This gear takes the drive from a servo's motor pinion and passes it on at a lower speed. It turns on a fixed 1.5 mm ground pin, at up to 4,050 rpm, in grease, and transmits 13 mN m at stall. Heights are from the thrust pad at the foot of the pin. Both mates lie on one axis 7.35 mm away, in module 0.3 at 20 degrees: a driving pinion with 9 teeth, shift +0.4, from -0.3 to 1.3 mm, and a driven wheel with 39 teeth, shift -0.35, from 1.35 to 2.35 mm. Another gear on the same pin starts at 2.75 mm. The housing is 13.1 mm wide inside. 100,000 are needed a year.

With both centre distances at 7.35 mm in module 0.3, each pair has 49 teeth, so this gear has a 40-tooth wheel and a 10-tooth pinion. Their shifts of -0.4 and +0.35 cancel those of the mates. The wheel is 12.34 mm across and clears the housing.

The pinion passes 13 / 1.5 = 9 N over 1.0 mm of face: 9 / (1.0 x 0.3 x 0.3) = 100 MPa with a form factor of 0.3. That rules out plastic. It rises straight from the wheel with no run-out for a hob, so the two are moulded together from 42CrMo4 powder, then reamed and hardened.

The wheel is 0.8 mm thick, which lets the driven wheel pass over it with 1.35 - 0.8 = 0.55 mm to spare when this gear lies on the pad, and 0.4 mm when its top is raised to 2.75 mm. The pinion is 1.8 mm long and overlaps that wheel at both sides. Total height is 2.6 mm in the 2.75 mm available, for end float. The bore is 1.51 mm, because more play would tilt so short a gear.

The part in CadQuery (millimetres):

```python
"""First gear."""

import math
import cadquery as cq

FIRST_WHEEL = dict(module=0.3, teeth=40, shift=-0.4, tip=12.34, thinning=0.02)
FIRST_PINION = dict(module=0.3, teeth=10, shift=0.35, tip=3.76, thinning=0.02)
PRESSURE_ANGLE, BREAK = 20, 0.1
MIDDLE_PIN_D = 1.5
PIN_PLAY = 0.01
MIDDLE_BORE = MIDDLE_PIN_D + PIN_PLAY
FIRST_FACE = 0.8
FIRST_PINION_FACE = 1.8


def tooth_gaps(gear, z, face):
    """The gaps between involute teeth, as solids of length face from height z, with a tooth centred on +X."""
    module, teeth, shift, tip, thinning = gear.values()
    alpha, pitch_r = math.radians(PRESSURE_ANGLE), module * teeth / 2
    base_r, root_r = pitch_r * math.cos(alpha), pitch_r - module * (1.25 - shift)
    foot_r, end_r = root_r + 0.2 * module, tip / 2 + 0.05 * module
    width = module * (math.pi / 2 - 2 * shift * math.tan(alpha)) + thinning

    def flank(r, side):
        roll = math.acos(min(base_r / r, 1))
        turn = width / (2 * pitch_r) - (math.tan(alpha) - alpha) + (math.tan(roll) - roll)
        return r * math.cos(turn), side * r * math.sin(turn)

    radii = [base_r + (end_r - base_r) * share for share in (0, 0.15, 0.4, 0.7, 1)]
    left, right = [[flank(r, side) for r in radii] for side in (1, -1)]
    feet = [(x * foot_r / base_r, y * foot_r / base_r) for x, y in (left[0], right[0])]
    gap = (
        cq.Workplane("XY")
        .moveTo(*left[0])
        .spline(left[1:], includeCurrent=True)
        .lineTo(end_r + module / 2, 0)
        .lineTo(*right[-1])
        .spline(right[-2::-1], includeCurrent=True)
        .lineTo(*feet[1])
        .threePointArc((root_r, 0), feet[0])
        .close()
        .extrude(face)
        .val()
    )
    return (
        cq.Workplane("XY", origin=(0, 0, z))
        .polarArray(0, 180 / teeth, 360, teeth)
        .eachpoint(lambda loc: gap.moved(loc), useLocalCoordinates=True)
    )


gear = (
    cq.Workplane("XY")
    .circle(FIRST_WHEEL["tip"] / 2)
    .extrude(FIRST_FACE)
    .faces(">Z")
    .workplane()
    .circle(FIRST_PINION["tip"] / 2)
    .extrude(FIRST_PINION_FACE)
    .faces(">Z")
    .edges()
    .chamfer(2 * BREAK)
    .faces(">Z")
    .workplane()
    .hole(MIDDLE_BORE)
    .faces("<Z or >Z")
    .edges(cq.selectors.RadiusNthSelector(0))
    .chamfer(BREAK)
    .cut(tooth_gaps(FIRST_WHEEL, 0, FIRST_FACE))
    .cut(tooth_gaps(FIRST_PINION, FIRST_FACE, FIRST_PINION_FACE))
)

result = gear
```
